- Closes the open end of a rolling camera stand's rail, so that shoes and cables don't catch on the cut edge.
- The rail is S235 box section, 90 mm wide and 140 mm high, with a 10 mm wall. Its corners have a radius of 15 mm outside and 5 mm inside, and its end is cut square.
- Seen from the end, with the rail's centre as datum, nothing may stand out past ±45 mm across or ±70 mm in height.
- It carries no working load, but is kicked and bumped against door frames.
- The stand is welded and then painted, and is used indoors.
- It stays on for the life of the stand.
- 400 are needed a year.

This only has to cover a hole and survive knocks, so a flat plate of S235, the rail's own steel, is enough. It is laser-cut, tumbled to take off the sharp edges, and welded on.

The outline follows the rail 4 mm inside its outer edge: 82 × 132 mm with 11 mm corners. That leaves a 4 mm ledge of rail all round, where a fillet weld fits without standing out past the sides. Inward, the plate still overlaps the 10 mm wall by 6 mm, so it rests on the rail's end while it is welded and needs no locating feature.

At 5 mm it is thick enough to take that fillet along its edge. A plug inside the tube would have to fit the inner corners.

The model, in build123d:

```python
"""Rail cap."""

import math
from collections import namedtuple
from build123d import *

Facing = namedtuple("Facing", "name way floor top outline")
Pocket = namedtuple("Pocket", "name way floor top outline cored", defaults=(0,))
Seat = namedtuple("Seat", "name way floor top outline cored", defaults=(0,))  # H7, with a lead-in
Tapped = namedtuple("Tapped", "name way top spots d depth through", defaults=(False,))


def polar(r, angle, u=0, v=0):
    return u + r * math.cos(math.radians(angle)), v + r * math.sin(math.radians(angle))


def both(size):
    return -size, size


def sign(way):
    return -1 if way[0] == "-" else 1


def oblong(u0, u1, v0, v1, r):
    return [(u0 + r, v0 + r, r), (u1 - r, v0 + r, r), (u1 - r, v1 - r, r), (u0 + r, v1 - r, r)]


def grown(outline, by):
    return [(u, v, r + by) for u, v, r in outline]


LEAD_IN = 0.5
PITCH = {2.5: 0.45, 3: 0.5, 4: 0.7, 5: 0.8, 6: 1, 8: 1.25, 10: 1.5, 12: 1.75, 16: 2, 24: 3, 30: 1.5, 32: 1.5}
RAIL_W = 90
RAIL_H = 140
RAIL_R = 15
CAP_T, CAP_OUTLINE = 5, grown(oblong(*both(RAIL_W / 2), *both(RAIL_H / 2), RAIL_R), -4)
SKETCH_PLANE = {"X": Plane.YZ, "Y": Plane.XZ, "Z": Plane.XY}
ON_FLOOR = (Align.CENTER, Align.CENTER, Align.MIN)
CUT = Mode.SUBTRACT


def point(way, level, u=0, v=0):
    return Vector({"X": (level, u, v), "Y": (u, level, v), "Z": (u, v, level)}[way[-1]])


def facing(way, level, u=0, v=0):
    """A place on a face, with Z out of the face and X along the face's first axis."""
    return Plane(point(way, level, u, v), x_dir=point(way, 0, 1, 0), z_dir=point(way, sign(way))).location


def tangents(outline):
    """For each side of an outline: where it leaves one corner, where it meets the next, and the angle of its normal."""
    sides = []
    for (u0, v0, r0), (u1, v1, r1) in zip(outline, outline[1:] + outline[:1]):
        normal = math.degrees(math.atan2(v1 - v0, u1 - u0) - math.acos((r0 - r1) / math.hypot(u1 - u0, v1 - v0)))
        sides.append((polar(r0, normal, u0, v0), polar(r1, normal, u1, v1), normal))
    return sides


def outline_sketch(axis, level, outline):
    plane = SKETCH_PLANE[axis[-1]]
    with BuildSketch(Plane(point(axis, level), plane.x_dir, plane.z_dir)) as sketch:
        if len(outline) == 1:
            with Locations(outline[0][:2]):
                Circle(outline[0][2])
        else:
            sides = tangents(outline)
            with BuildLine():
                for (u, v, r), before, after in zip(outline, sides[-1:] + sides, sides):
                    if r:
                        ThreePointArc(before[1], polar(r, before[2] + (after[2] - before[2]) % 360 / 2, u, v), after[0])
                    Line(after[0], after[1])
            make_face()
    return sketch.sketch


def prism(axis, start, end, outline, mode=Mode.ADD):
    extrude(outline_sketch(axis, min(start, end), outline), abs(end - start), dir=point(axis, 1), mode=mode)


def revolved(profile, axis="Z", centre=(0, 0), mode=Mode.ADD):
    """A round body from a profile of radius and level; a third number rounds that corner."""
    radial, along = point(axis, 0, 0.6, -0.8), point(axis, 1)
    with BuildSketch(Plane(point(axis, 0, *centre), radial, radial.cross(along))) as section:
        with BuildLine():
            Polyline([corner[:2] for corner in profile], close=True)
        make_face()
        for r, level, *rounding in profile:
            if rounding:
                fillet(section.vertices().sort_by_distance((r, level, 0))[0], rounding[0])
    revolve(section.sketch, Axis(point(axis, 0, *centre), along), mode=mode)


def tap_drill_depth(hole):
    return hole.depth + 2 * PITCH[hole.d]


def machine(cuts):
    """Cuts the listed faces, pockets, seats and holes."""
    for cut in cuts:
        if isinstance(cut, Seat):
            (u, v, r), mouth = cut.outline[0], cut.top - sign(cut.way) * LEAD_IN
            revolved([(0, cut.floor), (r, cut.floor), (r, mouth), (r + LEAD_IN, cut.top), (0, cut.top)], cut.way[-1], (u, v), CUT)
        elif isinstance(cut, (Facing, Pocket)):
            prism(cut.way, cut.floor, cut.top, cut.outline, CUT)
        else:
            with Locations([facing(cut.way, cut.top, *spot) * Rot(180, 0, 0) for spot in cut.spots]):
                Cylinder(cut.d / 2, cut.depth, align=ON_FLOOR, mode=CUT)
                if isinstance(cut, Tapped) and not cut.through:
                    Cylinder((cut.d - PITCH[cut.d]) / 2, tap_drill_depth(cut), align=ON_FLOOR, mode=CUT)


outline = CAP_OUTLINE
thickness = CAP_T
windows = ()
cuts = ()

with BuildPart() as piece:
    prism("Z", 0, thickness, outline)
    for window in windows:
        prism("Z", 0, thickness, window, CUT)
    machine(cuts)

result = piece.part
```
